The head of a ceiling water cannon hangs from its fixed inlet shaft by one bearing. This piece carries that bearing and encloses the greased pan gear.
- Datum: pan axis and deck top, z = 0; angles run anticlockwise from the front.
- A spigot 76 across, up to z 11, centres it. Four M4 screws hold it, on radius 45.5 at 45, 130, 230 and 310°.
- On the spigot turns a ring 75.6 across and 3 thick. Its 10 mm wide tab rests at 165° and must stop 17° either way.
- Gear: 72 across, z 17.5 to 25.5.
- Worm: 16 across, 22 long, level at z 21.5, 42 from the axis at 270°. A 16 mm sleeve follows it, from 17 off its middle.
- Bearing: 58 across, z 33 to 40. It takes 1 kN sideways, and the head pulls down with 1.3 kN.
- 2,500 a year.

A bell with a window, a notch and four lugs suits die casting in A380 at this volume. Pilot, foot and bearing seat are then turned in one chucking, so the bearing runs true to the spigot.

The head hangs by a lip over the bearing's outer ring. It is 3 thick and overlaps the ring by 1.5. The shear is 1300 / (π x 58 x 3), about 2.4 MPa.

The inside leaves about 1 round the gear, which keeps the grease close. The worm's window is 38 wide at its top, at z 30.5, and runs down to the foot, so the core draws straight out. The notch for the tab does the same, and its two ends are the stops. The sides of both lean 4°, because the die halves shut on each other there.

A flat on the outside, 33.3 from the axis, clears the worm's sleeve by about 1. The lugs are 7 thick and follow the uneven screw angles, so the piece fits one way only.

The part in build123d (millimetres):

```python
"""Wheel housing."""

from functools import cache
from math import cos, radians, sin, tan
from build123d import *

DRAFT = 1
SHUT_OFF = 4  # the lean of edges along which two halves of a mould or die shut on each other
PILLAR_Z = 16
LONG_PILLAR = 110
CLEAR = {3: 3.4, 4: 4.5, 6: 6.6}
SOCKET_L = 22
END_PLAY = 0.5
TOP_BEARING = (45, 58, 7)
ABUTMENT = 1.5
PIPE_BEND = 18
CROSS_Z = 101
PAN_SOCKET_Z = CROSS_Z + PIPE_BEND
PAN_SOCKET_D = 76
DECK_Z, DECK_T = PILLAR_Z + LONG_PILLAR, 4  # stiff enough that the worm backs off only 0.1 at stall
DECK_SCREW_R = 45.5
ARM_ANGLE = 165
WORM_M = 1
WHEEL_TEETH = 70
WHEEL_W = 8
WORM_D = 14
WORM_CENTRES = (WORM_M * WHEEL_TEETH + WORM_D) / 2 + 0.02
SHAFT_Z, WHEEL_AT, TOP_BEARING_AT = PAN_SOCKET_Z + END_PLAY, 28, 43.5
WORM_Y, WORM_Z = -WORM_CENTRES, SHAFT_Z + WHEEL_AT + WHEEL_W / 2
BELL_D, BELL_WALL, BELL_DRAFT, BELL_SHOULDER, BELL_LIP, BELL_LUG_D, BELL_LUG_T, WINDOW_W, BELL_FLAT = 82, 3.5, 1.5, 29, 3, 9, 7, 38, 33.3
RING_Z = PAN_SOCKET_Z + SOCKET_L
RING_T = 3
RING_PLAY = 0.4
RING_BORE = 64
TAB_W = 10
RING_TRAVEL = 17
UP = (Align.CENTER, Align.CENTER, Align.MIN)


def slope(angle):
    return tan(radians(angle))


def polar(centre, r, angle):
    return centre[0] + r * cos(radians(angle)), centre[1] + r * sin(radians(angle))


def outline(points, plane=Plane.XZ):
    """A closed figure through the points; on XZ they are (radius, height) of a turned piece."""
    with BuildSketch(plane) as figure:
        with BuildLine():
            Polyline(*points, close=True)
        make_face()
    return figure.sketch


WHEEL_R = WORM_M * (WHEEL_TEETH / 2 + 1)
TOP_SEAT_END = TOP_BEARING_AT + TOP_BEARING[2]
DECK_ANGLES = (45, 130, 230, 310)  # deck and wheel housing fit one way only
DECK_SCREWS = [polar((0, 0), DECK_SCREW_R, angle) for angle in DECK_ANGLES]
WORM_TIP = WORM_D / 2 + WORM_M
BELL_Z = DECK_Z + DECK_T
BELL_PILOT, BELL_SEAT = RING_Z + RING_T + RING_PLAY - BELL_Z, SHAFT_Z + TOP_SEAT_END - BELL_Z
BELL_H, BELL_NECK = BELL_SEAT + BELL_LIP, BELL_SEAT - TOP_BEARING[2] - 1
BELL_ROOM_R, BELL_SEAT_R, BELL_LIP_R = WHEEL_R + 0.8, TOP_BEARING[1] / 2, TOP_BEARING[1] / 2 - ABUTMENT
BELL_BORES = [(PAN_SOCKET_D / 2 + 0.5, 0), (PAN_SOCKET_D / 2 + 0.02, 0.5), (PAN_SOCKET_D / 2 + 0.02, BELL_PILOT), (BELL_SEAT_R + 1, BELL_PILOT), (BELL_SEAT_R + 1, BELL_NECK - 1),
              (BELL_SEAT_R, BELL_NECK), (BELL_SEAT_R, BELL_SEAT), (BELL_LIP_R - 1, BELL_SEAT)]


def bell_outside(stock):
    """The wheel housing as cast, with that much stock under its foot."""
    r, boss_r = BELL_D / 2, BELL_SEAT_R + BELL_WALL
    with BuildPart() as body:
        revolve(outline([(0, -stock), (r + stock * slope(DRAFT), -stock), (r - BELL_SHOULDER * slope(DRAFT), BELL_SHOULDER), (boss_r + 0.2, BELL_SHOULDER + 6), (boss_r, BELL_H), (0, BELL_H)]), Axis.Z)
        with BuildSketch(Plane.XY.offset(BELL_LUG_T)):  # the flat that clears the worm's bearing sleeve
            with Locations((0, -BELL_FLAT)):
                Rectangle(BELL_D, r, align=(Align.CENTER, Align.MAX))
        extrude(amount=BELL_H, taper=-DRAFT, mode=Mode.SUBTRACT)
        with BuildSketch(Plane.XY.offset(BELL_LUG_T)):
            for angle in DECK_ANGLES:
                with Locations(polar((0, 0), DECK_SCREW_R - BELL_LUG_D / 2, angle)):
                    SlotCenterToCenter(BELL_LUG_D, BELL_LUG_D - 0.4, rotation=angle)
        extrude(amount=BELL_LUG_T + stock, dir=(0, 0, -1), taper=-BELL_DRAFT)
    return body.part


def bell_room(stock):
    """Its inside as cast, with the notch whose ends stop the ring's tab, and the worm's window."""
    eaves, seat = BELL_SHOULDER - 2, BELL_SEAT_R - 0.4
    side = [Rot(0, 0, RING_TRAVEL) * Pos(r, TAB_W / 2) for r in (RING_BORE / 2, BELL_D / 2 + 5)]
    with BuildPart() as body:
        revolve(outline([(0, -stock), (BELL_ROOM_R + (eaves + stock) * slope(BELL_DRAFT), -stock), (BELL_ROOM_R, eaves), (seat, BELL_NECK), (seat - 0.4, BELL_SEAT - 0.5),
                         (BELL_LIP_R, BELL_SEAT - 0.5), (BELL_LIP_R - 0.2, BELL_H), (0, BELL_H)]), Axis.Z)
        with BuildSketch(Plane.XY.offset(BELL_PILOT).rotated((0, 0, ARM_ANGLE))):
            Polygon(*[(p.position.X, -p.position.Y) for p in side], *[(p.position.X, p.position.Y) for p in side[::-1]], align=None)
        extrude(amount=BELL_PILOT + stock, dir=(0, 0, -1), taper=-SHUT_OFF)
        with BuildSketch(Plane.XY.offset(WORM_Z + WORM_TIP + 1 - BELL_Z)):
            with Locations((0, WORM_Y)):
                Rectangle(WINDOW_W, WINDOW_W / 2 + 3)
        extrude(amount=WORM_Z + WORM_TIP + 1 - BELL_Z + stock, dir=(0, 0, -1), taper=-SHUT_OFF)
    return body.part


@cache
def make_wheel_housing():
    """The head hangs by its lip on the upper pan bearing; z = 0 is its foot. It keeps the grease round the wheel."""
    with BuildPart() as piece:
        add(bell_outside(0))
        add(bell_room(0), mode=Mode.SUBTRACT)
        revolve(outline([(0, 0)] + BELL_BORES + [(0, BELL_SEAT)]), Axis.Z, mode=Mode.SUBTRACT)
        with Locations(DECK_SCREWS):
            Cylinder(CLEAR[4] / 2, BELL_LUG_T, align=UP, mode=Mode.SUBTRACT)
    return piece.part


result = make_wheel_housing()
```
